- Carries one 2 inch wafer (50.8 × 0.28 mm), lying flat, through beakers of acid; stands on the beaker's flat bottom.
- Datum: wafer's axis at the underside, z up, y towards the handle.
- Handle: upright at x 0, y 31.5. Its 10 mm shoulder seats at z 30. Below the shoulder come a pilot, 7.58 × 6 mm with a 0.5 mm root radius, and an M7 × 1 thread from 8 to 22.5 mm down. It unscrews for cleaning.
- The handle brings a 10 N pull, or 1 N sideways with 200 N mm at the seat.
- A tweezer blade, 10 mm wide and 1 mm thick, must get under the wafer's edge.
- Passes an 80 mm mouth.
- Hydrofluoric acid, piranha, TMAH and water, 20 to 150 °C. No metal, no undrained hollow, no air trapped under the wafer.
- 300 a year; tooling money covers fixtures only.

The acids and 150 °C call for PTFE, and with money for fixtures only it is milled from a turned puck. Everything except the underside is cut from above.

Four 3 mm posts and the handle's boss form a 52 mm pocket, 1.2 mm over the wafer. The 27 mm gaps at front and sides admit the tweezers. A ring and a centre pad lift the wafer 2 mm, and its rim overhangs the ring by 5.4 mm, so the blade fits under. Two 5 mm slots through the ring let air out, and 54 holes of 2.3 mm drain the floor. The full grid of 69 would trap air under the wafer: 15 of its holes would open wholly within the pad or the ring, where the wafer shuts their tops. Those 15 are left out, the one on the axis and the 14 in the ring's face with centres 15.6 to 17.4 mm from it.

The boss runs from the underside to z 30, level with the posts. Its bore is 7.5 mm, 0.08 mm under the pilot, so the pilot takes the bending; 1.75 mm of wall remains at front and back. The countersunk mouth clears the root radius. Below the bore, 14 mm of thread engages, and a 6 mm hole carries on through the underside as a drain.

The part in CadQuery (millimetres):

```python
"""Basket."""

from math import acos, atan2, cos, degrees, hypot, isclose, radians, sin
import cadquery as cq

WAFER_D = 50.8  # SEMI M1, 2 inch
POCKET_D = WAFER_D + 1.2  # wafer pocket: 0.3 to 1.5 over the wafer
WALL = 3
FLOOR_D = POCKET_D + 2 * WALL
FLOOR_T = 3
POST_H = 27
BASKET_H = FLOOR_T + POST_H
POST_COUNT = 4
POST_ANGLE = 45
POST_ARC = 27
PAD_D = 12
RING_ID, RING_OD = 27.5, 40  # the bore runs clear of the drain holes
SEAT_H = 2  # ring and pad hold the wafer off the floor
SEAT_Z = FLOOR_T + SEAT_H
VENT_W = 5  # a slot through each side of the ring lets the air out from under the wafer
DRAIN_D = 2.3
DRAIN_MOUTH_D, DRAIN_MOUTH_ANGLE = 2.5, 118  # deburring countersink
DRAIN_PITCH = 5.5
DRAIN_ROWS = 9
BOSS_ANGLE = 90
BOSS_ARC = 35
BOSS_R = 5.5  # round back of the boss
HANDLE_Y = POCKET_D / 2 + BOSS_R
BLEND_R = 6.5  # where the floor's rim runs into the boss
EDGE_BREAK = 0.3
THREAD_D, THREAD_PITCH = 7, 1  # ISO 261 M7 coarse, finger tight at 0.1 N m
BORE_D = 7.5  # reamed for the pilot
PILOT_L = 6
ROOT_R = 0.5  # between pilot and shoulder
PLAIN_L = PILOT_L + 2 * THREAD_PITCH  # pilot and the thread's run-out
BORE_DEPTH = PLAIN_L + THREAD_PITCH / 2
STUD_L = BORE_DEPTH + 2 * THREAD_D
TAP_DEPTH = STUD_L + 2 * THREAD_PITCH
CORE_D = THREAD_D - THREAD_PITCH
MOUTH_D = BORE_D + 2 * ROOT_R  # countersink of the socket


def polar(d, angle):
    """The point at an angle on a circle of diameter d about the wafer's axis."""
    return d / 2 * cos(radians(angle)), d / 2 * sin(radians(angle))


def boss_corners():
    """Right side of the boss: at the pocket, at the rim, and where the flank runs into the round back."""
    inner, outer = (polar(d, BOSS_ANGLE - BOSS_ARC / 2) for d in (POCKET_D, FLOOR_D))
    reach_x, reach_y = outer[0], outer[1] - HANDLE_Y
    angle = degrees(atan2(reach_y, reach_x) + acos(BOSS_R / hypot(reach_x, reach_y)))
    x, y = polar(2 * BOSS_R, angle)
    return inner, outer, (x, HANDLE_Y + y)


def drain_points():
    """The places of the square grid that lie wholly inside the pocket, less those that the wafer would shut."""
    steps = [(i - (DRAIN_ROWS - 1) / 2) * DRAIN_PITCH for i in range(DRAIN_ROWS)]
    places = [(x, y) for x in steps for y in steps if hypot(x, y) < (POCKET_D - DRAIN_D) / 2]
    return [(x, y) for x, y in places if not on_seat(x, y, DRAIN_D / 2)]  # a hole wholly on the seat traps air


def boss_plan(z):
    """A length of the rim that narrows to a round back behind the handle."""
    inner, outer, tangent = boss_corners()
    return (
        cq.Workplane("XY", origin=(0, 0, z))
        .moveTo(-inner[0], inner[1])
        .threePointArc((0, POCKET_D / 2), inner)
        .lineTo(*outer)
        .lineTo(*tangent)
        .threePointArc((0, HANDLE_Y + BOSS_R), (-tangent[0], tangent[1]))
        .lineTo(-outer[0], outer[1])
        .close()
    )


def post_plan(z):
    """A sector of the rim, centred on the x axis."""
    return (
        cq.Workplane("XY", origin=(0, 0, z))
        .moveTo(*polar(POCKET_D, -POST_ARC / 2))
        .lineTo(*polar(FLOOR_D, -POST_ARC / 2))
        .threePointArc((FLOOR_D / 2, 0), polar(FLOOR_D, POST_ARC / 2))
        .lineTo(*polar(POCKET_D, POST_ARC / 2))
        .threePointArc((POCKET_D / 2, 0), polar(POCKET_D, -POST_ARC / 2))
        .close()
    )


def on_seat(x, y, margin=0):
    """Whether a point lies on the vented support ring or the centre pad, by more than a margin from the edge."""
    r = hypot(x, y)
    on_ring = RING_ID / 2 + margin < r < RING_OD / 2 - margin and abs(y) > VENT_W / 2 + margin
    return r < PAD_D / 2 - margin or on_ring


def drain_mouths():
    """Where each drain hole opens on the wafer's side: in the seat or in the floor."""
    return [(x, y, SEAT_Z if on_seat(x, y) else FLOOR_T) for x, y in drain_points()]


# Floor
corner_y = boss_corners()[1][1]
basket = (
    cq.Workplane("XY")
    .circle(FLOOR_D / 2)
    .extrude(FLOOR_T)
    .union(boss_plan(0).extrude(FLOOR_T))
    .edges("|Z")
    .filter(lambda e: isclose(e.Center().y, corner_y, abs_tol=1e-4))
    .fillet(BLEND_R)
)

# Posts and handle boss
post = post_plan(FLOOR_T).extrude(POST_H)
for i in range(POST_COUNT):
    basket = basket.union(post.rotate((0, 0, 0), (0, 0, 1), POST_ANGLE + i * 360 / POST_COUNT))
basket = basket.union(boss_plan(FLOOR_T).extrude(POST_H))
basket = basket.edges("<Z or >Z").chamfer(EDGE_BREAK)

# Wafer seat, with its edges broken
seat_plane = cq.Workplane("XY", origin=(0, 0, FLOOR_T))
seat = (
    seat_plane.circle(RING_OD / 2)
    .circle(RING_ID / 2)
    .extrude(SEAT_H)
    .cut(cq.Workplane("XY", origin=(0, 0, FLOOR_T)).rect(POCKET_D, VENT_W).extrude(SEAT_H))
    .union(cq.Workplane("XY", origin=(0, 0, FLOOR_T)).circle(PAD_D / 2).extrude(SEAT_H))
    .edges(">Z")
    .chamfer(EDGE_BREAK)
)
basket = basket.union(seat)

# Drain holes; their deburr on the underside is left out
basket = basket.pushPoints(drain_mouths()).cskHole(DRAIN_D, DRAIN_MOUTH_D, DRAIN_MOUTH_ANGLE, SEAT_Z)

# Socket: pilot bore and thread; the core hole runs on through the underside and drains it
socket = [(0, HANDLE_Y, BASKET_H)]
underside = cq.Workplane(cq.Plane(origin=(0, HANDLE_Y, 0), xDir=(1, 0, 0), normal=(0, 0, -1)))
basket = (
    basket.pushPoints(socket)
    .cskHole(BORE_D, MOUTH_D, 90, BORE_DEPTH)  # its last 0.5 stays as drilled
    .pushPoints(socket)
    .hole(THREAD_D, TAP_DEPTH)
    .copyWorkplane(underside)
    .cskHole(CORE_D, CORE_D + 2 * EDGE_BREAK, 90, BASKET_H)
)

result = basket
```
